- Needed: 1,600 a year, to shut the top of a lifting tube so that grit and spilt drinks stay off the screw inside, while grease can still be pumped in.
- Datum: the tube's top face.
- Tube: 20 mm bore, widened to 24 mm for the top 3 mm.
- A 5 mm steel plate lies on the tube, with a 20 mm hole over the bore. Racks slide on this plate, so nothing may stand above it.
- Grease nipple to be held: 6 mm shank 5 long, head 8 mm across and 1.5 high.
- The screw's end rises to 4.1 mm below the datum.
- It carries no load.

The cap has to seal by its fit alone and hold a nipple whose shank is longer than the seat is deep. I turn it from acetal rod in one chucking. Acetal gives a little when pressed in and isn't harmed by grease.

The disc is 3 mm thick and fills the widened seat. At 24.08 mm it is 0.08 over size, which holds and seals it. Its underside stays 1.1 mm clear of the screw's end.

A boss 16 mm across and 2 high rises into the plate's 20 mm hole, with 2 mm all round. It brings the bore to 5 mm, the full length of the nipple's shank. The nipple's head then ends 3.5 mm above the datum, 1.5 under the plate's surface. A 0.5 mm chamfer leads the disc into its seat.

The model, in CadQuery:

```python
"""Jack cap. Shuts the lifting tube's bore under the plate's hole. z = 0 is its underside, 3 mm below the tube's top face."""

import cadquery as cq

LEAD_IN = 0.5
JACK_CAP_D, JACK_CAP_T, JACK_CAP_PRESS, JACK_CAP_BOSS = 24, 3, 0.08, (16, 2)
NIPPLE = (6, 5, 8, 1.5)  # DIN 3405 flush grease nipple: shank and head, across and high

result = (
    cq.Workplane("XY")
    .circle((JACK_CAP_D + JACK_CAP_PRESS) / 2)
    .extrude(JACK_CAP_T)
    .faces("<Z")
    .edges()
    .chamfer(LEAD_IN)
    .union(cq.Workplane("XY").circle(JACK_CAP_BOSS[0] / 2).extrude(JACK_CAP_T + JACK_CAP_BOSS[1]))
    .cut(cq.Workplane("XY").circle(NIPPLE[0] / 2).extrude(JACK_CAP_T + JACK_CAP_BOSS[1]))
)
```
